This shell forms the lower back of a toy robot's head and closes, with the chin in front, round a fixed neck on which the head turns by hand, at least 40 degrees each way. From the neck's axis, with heights above the floor, the neck is 28 mm across up to 152.5 mm and 23 mm above; its flange spans 155.4 to 157.2 mm, with a radius of 17.6 mm in front and 14.5 mm behind. A foam neck ring, 2 mm thick when free, lies under the flange; the head's floor squeezes it to 1.4 mm, so that the head stays where it is turned. The chin offers 2 mm pins at 27.8 mm each side, height 166.1, and pilots for 2.3 mm screws at 22 mm, height 161.5, which also clamp two lugs of the crown, whose backs lie 1.6 mm before the axis; the pins carry the eye board, whose back lies 3.6 mm before the axis, and stand out 2.6 mm behind it; a microphone 6 mm across and 2.7 mm deep listens backward at height 165. The given outer skin is about 70 mm wide there, and a band runs above 171.6 mm; round ears, 16.4 mm across, pass through the skin on each side, 5.6 mm before the axis at height 174.3; 100,000 a year, drops from 850 mm.

The head has to be closed round a neck that is already there, so the shell's floor ends in half a stepped bore, with 0.15 mm of play round both neck diameters. It lies under the flange and cannot lift off.

The flange's two radii offer a stop for free. Two ribs clear the 14.5 mm rear half and meet the ends of the 17.6 mm front half after 45 degrees.

Until the screws are in, the shell must hold by itself. Each pin enters a hexagonal socket 1.96 mm across its flats, so six narrow lines grip it with little force. Tubes guide the screws from behind, with 1.6 mm under the heads to clamp the crown's lugs.

The microphone sits in a 6.1 mm pocket with a sound hole to the rear. ABS of 1.6 mm suits drops. All features draw backward or forward, so the injection mould needs no slide.

CAD program (FreeCAD, mm):

```python
"""Nape."""

import math
import FreeCAD as App
import Part
from FreeCAD import Vector

WALL = 1.6
THIN_WALL = 1.2  # of the tubes round the screws' heads
DRAFT, LEAST_DRAFT, FINE_DRAFT = 1, 0.7, 0.55  # degrees on ribs, posts and bores
X, Y, Z = Vector(1, 0, 0), Vector(0, 1, 0), Vector(0, 0, 1)
FRONT = App.Rotation(X, 90)  # sketches in x and z, extruded toward the robot's front
SIDE = App.Rotation(Vector(1, 1, 1), 120)  # sketches in y and z, extruded toward its left
HEAD = [(149.3, -9, 9, -9, 8, 0.3, 2, 2), (151.2, -16.6, 16.6, -17.5, 15, -0.2, 2.1, 2.1), (154.6, -23.7, 23.7, -23, 20.6, -1, 2.1, 2.1),
        (159.6, -30.4, 30.4, -27.6, 26, -2.8, 2.2, 2.1), (166, -35.2, 35.2, -30.2, 31.2, -4.9, 2.2, 2.3), (174, -36.8, 36.8, -30.9, 34.6, -5.5, 2.2, 2.6),
        (182, -35.6, 35.6, -29.6, 34, -5, 2.2, 2.7), (189, -32, 32, -25.8, 32.6, -2, 2.3, 2.8), (194, -26.6, 26.6, -20.6, 29, 1, 2.3, 2.7),
        (197.4, -19.2, 19.2, -14, 22.5, 2.5, 2.2, 2.4), (199.3, -11, 11, -7, 14, 3, 2.1, 2.1), (200, -3, 3, 0, 6, 3, 2, 2)]
NECK_TURN = 45
CLEAR_D = 2.5
HEAD_ROOM_D = 4.8
BOSS_D = 4.8
TUBE_D = HEAD_ROOM_D + 2 * THIN_WALL
NECK_D, NECK_SEAT_D = 28, 23
NECK_FLANGE_R = {-1: 17.6, 1: 14.5}  # the ends of the wider front half stop the head
CHIN_Z = 150.9  # where the head meets the neck
NECK_SHOULDER_Z, HEAD_FLOOR_Z, NECK_FLANGE_Z = 152.5, 154, 155.4
EAR_Y, EAR_Z = -5.6, 174.3
EAR_FLANGE_D = 18.4
EAR_BASE_D = 16.4
STRAP_BOTTOM = 171.6
BEVEL = (0.8, 0.55)  # width and depth, along the edge under the band
HEAD_SCREW_X = 22
HEAD_SCREW_Z = 161.5
LUG_Y = (-3.2, -1.6)  # the crown's lugs, which the screws clamp between chin and nape
HEAD_PIN_X, HEAD_PIN_Z, HEAD_PIN_D = 27.8, 166.1, 2  # they carry the eye board, and press into the nape
EYE_BOARD_Y = -3.6
MICROPHONE_Y, MICROPHONE_Z = 26, 165


def slope(degrees):
    return math.tan(math.radians(degrees))


def section(station, u0, u1, v0, v1, widest, low, high):
    """One closed outline. Its fullness is 2 for an ellipse and 5 for nearly a rectangle; it stays curved at its widest line, where a mould parts."""
    points = []
    for k in range(28):
        s, c = -math.sin(k * math.tau / 28), -math.cos(k * math.tau / 28)
        full, depth = (high, v1 - widest) if c > 0 else (low, widest - v0)
        bend, reach = 2 + (full - 2) * 0.4, 1.0
        for _ in range(30):
            reach /= (abs(reach * s) ** full + abs(reach * c) ** bend) ** (1 / full)
        points.append(Vector((u0 + u1) / 2 + (u1 - u0) / 2 * reach * s, widest + depth * reach * c, station))
    curve = Part.BSplineCurve()
    curve.interpolate(Points=points, PeriodicFlag=True, Parameters=[float(k) for k in range(29)])
    return Part.Wire([curve.toShape()])


def skin(rows, wall=0.0):
    """A smooth solid through the sections; with a wall, the room inside it. The surface closes on the front."""
    columns = list(zip(*rows))
    spans = [(rows[0][0], rows[-1][0]), (min(columns[1]), max(columns[2])), (min(columns[3]), max(columns[4]))]

    def inside(value, low, high):
        return value + wall * ((high - value) - (value - low)) / (high - low)

    wires = [section(*(inside(v, *spans[k]) for v, k in zip(row, (0, 1, 1, 2, 2))), *row[5:]) for row in rows]
    return Part.makeLoft(wires, True, False, False, 8)


def both_sides(points):
    """Half an outline, followed by its mirror image."""
    return [*points, *((-u, v) for u, v in reversed(points) if u)]


def peg(start, way, d, length, draft=DRAFT):
    """A post or core pin, d across at its start, that narrows along its way; with a negative draft it widens."""
    if draft:
        return Part.makeCone(d / 2, d / 2 - length * slope(draft), length, Vector(*start), way)
    return Part.makeCylinder(d / 2, length, Vector(*start), way)


def polygon(corners):
    return Part.makePolygon([*corners, corners[0]])


def grown(points, by):
    """A polygon with its sides moved outward."""
    turn = math.copysign(by, by * sum(a[0] * b[1] - a[1] * b[0] for a, b in zip(points, [*points[1:], points[0]])))
    corners, moved = [Vector(u, v, 0) for u, v in points], []
    for before, corner, after in zip([corners[-1], *corners], corners, [*corners[1:], corners[0]]):
        a, b = (corner - before).cross(Z).normalize(), (after - corner).cross(Z).normalize()
        out = corner + (a + b) * (turn / (1 + a.dot(b)))
        moved.append((out.x, out.y))
    return moved


def prism(points, plane, length, draft=0.0):
    """A polygon pushed along its plane's normal (against it for a negative length), narrowing by the draft."""
    rings = (points, 0), (grown(points, -abs(length) * slope(draft)), length)
    a, b = [[plane.multVec(Vector(u, v, w)) for u, v in ring] for ring, w in rings]
    sides = [[a[k - 1], a[k], b[k], b[k - 1]] for k in range(len(a))]
    return Part.makeSolid(Part.Shell([Part.Face(polygon(corners)) for corners in (a, b, *sides)]))


def rib(u0, u1, v0, v1, plane, length, draft=DRAFT):
    return prism([(u0, v0), (u1, v0), (u1, v1), (u0, v1)], plane, length, draft)


def turned(profile):
    """A profile of (station, radius) revolved about the z axis, from the front."""
    face = Part.Face(polygon([Vector(0, -r, s) for s, r in profile]))
    return face.revolve(Vector(0, 0, 0), Z, 360)


def pair(*shapes):
    """Features of the left side, and their twins on the right."""
    return [*shapes, *(shape.mirror(Vector(0, 0, 0), X) for shape in shapes)]


def at_y(y):
    return App.Placement(Vector(0, y, 0), FRONT)


def at_x(x):
    return App.Placement(Vector(x, 0, 0), SIDE)


head = skin(HEAD)
head_face = max(head.Faces, key=lambda face: face.Area)


def head_seam():
    """All that lies before the slanted joint of chin and nape, which runs from the ears to the neck's axis."""
    return prism([(0, 120), (0, NECK_SHOULDER_Z + 0.4), (EAR_Y, EAR_Z - EAR_FLANGE_D / 2 + 1.6), (EAR_Y, 210), (-60, 210), (-60, 120)], at_x(-60), 120)


def ear_holes():
    return pair(peg((30.4, EAR_Y, EAR_Z), X, EAR_BASE_D + 0.3, 20, 0))


def on_head(start, way):
    """Where a line from inside leaves the head's skin, and the normal there."""
    surface = head_face.Surface
    hits, _ = Part.LineSegment(start, start + way * 60).intersectCS(surface)
    point = max((Vector(hit.X, hit.Y, hit.Z) for hit in hits), key=lambda p: p.dot(way))
    return point, head_face.normalAt(*surface.parameter(point))


def bevel(level):
    """Cuts the bevel along the shell's level edge, from ear to ear round the back."""
    radius, (width, depth) = 33, BEVEL
    turns = [math.atan2(x, on_head(Vector(x, EAR_Y, level), Y)[0].y - EAR_Y) for x in (0, 6, 12, 17, 22, 26)]
    last = turns[-1]
    turns += [last + (1.45 - last) * k / 5 for k in range(1, 6)]
    line = both_sides([(turn * radius, level) for turn in reversed(turns)])
    loop = [*line, (line[-1][0], level + 40), (line[0][0], level + 40)]

    def ring(over, out):
        hits = [on_head(Vector(0, EAR_Y, z), Vector(math.sin(u / radius), math.cos(u / radius), 0)) for u, z in grown(loop, over)[:len(line)]]
        return [at + normal * out for at, normal in hits]

    corners = ring(1.6 * width, 0.6 * depth), ring(-0.8 * width, -1.8 * depth), ring(-0.8 * width, 0.6 * depth)
    return Part.makeLoft([polygon(three) for three in zip(*corners)], True, True)


def bowl_edge():
    """What lies above the nape."""
    return rib(-50, 50, STRAP_BOTTOM, 210, at_y(EAR_Y - 1), -54, LEAST_DRAFT)


def neck_bore():
    """The stepped bore for the neck. Below the head it runs out in a cone, on which the mould shuts."""
    wide, narrow = NECK_D / 2 + 0.15, NECK_SEAT_D / 2 + 0.15
    return turned([(CHIN_Z - wide, 0), (CHIN_Z - 0.1, wide), (NECK_SHOULDER_Z - 0.16, wide), (NECK_SHOULDER_Z - 0.02, narrow + 0.25), (NECK_SHOULDER_Z + 0.25, narrow),
                   (HEAD_FLOOR_Z - 0.5, narrow), (HEAD_FLOOR_Z + 0.3, narrow + 1), (157, narrow + 1), (157, 0)])


def lower_head(features, holes):
    """The nape: a bowl whose floor closes round the neck, with a ramp at the seam that slides in under the neck ring."""
    floor = prism(both_sides([(45, 140), (45, HEAD_FLOOR_Z + 0.45), (2.6, HEAD_FLOOR_Z - 0.03), (0, HEAD_FLOOR_Z - 0.65)]), at_x(-45), 90)
    floor.translate(Vector(0, -0.12, 0))
    room = skin(HEAD, WALL).cut([floor, *features])
    shell = head.cut(turned([(140, 0), (140, 22), (CHIN_Z + 0.45, 22), (CHIN_Z - 0.8, 0)]))
    for cutters in ([room], [head_seam()], [bowl_edge(), neck_bore()], ear_holes() + holes, [bevel(STRAP_BOTTOM + 0.3)]):
        shell = shell.cut(cutters)
    return shell.removeSplitter()


x, y, z = HEAD_SCREW_X, LUG_Y[1], HEAD_SCREW_Z
pin = Vector(HEAD_PIN_X, EYE_BOARD_Y, HEAD_PIN_Z)
posts = peg((x, y + 0.4, z), Y, TUBE_D, 30, -LEAST_DRAFT), peg((x, y, z), Y, BOSS_D, 1, -DRAFT), peg(pin, Y, HEAD_PIN_D + 2.2, 27, -FINE_DRAFT)
near = (NECK_FLANGE_R[1] + 0.5) * math.sin(math.radians(NECK_TURN))
stop = rib(near, near + 1.9, 150, NECK_FLANGE_Z + 1.7, at_y(9), -25, -DRAFT)
beside = Part.makeBox(30, 30, 30, Vector(0, -30, 140))
beside.rotate(Vector(0, 0, 0), Z, NECK_TURN)
stop = stop.cut(beside)
pocket = peg((0, MICROPHONE_Y - 2.7, MICROPHONE_Z), Y, 8.4, 14, -DRAFT)
corner = (HEAD_PIN_D - 0.04) / math.sqrt(3)  # a hexagon grips the round pin on six lines
socket = prism([(HEAD_PIN_X + corner * math.cos(math.radians(60 * k)), HEAD_PIN_Z + corner * math.sin(math.radians(60 * k))) for k in range(6)],
               at_y(EYE_BOARD_Y), -2.9, FINE_DRAFT)
holes = [peg((0, MICROPHONE_Y - 2.7, MICROPHONE_Z), Y, 6.1, 2.7, 0), peg((0, MICROPHONE_Y - 1, MICROPHONE_Z), Y, 3, 9),
         *pair(peg((x, y, z), Y, CLEAR_D, 2, 0), peg((x, y + WALL, z), Y, HEAD_ROOM_D, 30, -LEAST_DRAFT), socket)]

result = lower_head([*pair(*posts, stop), pocket], holes)
Part.show(result)
```
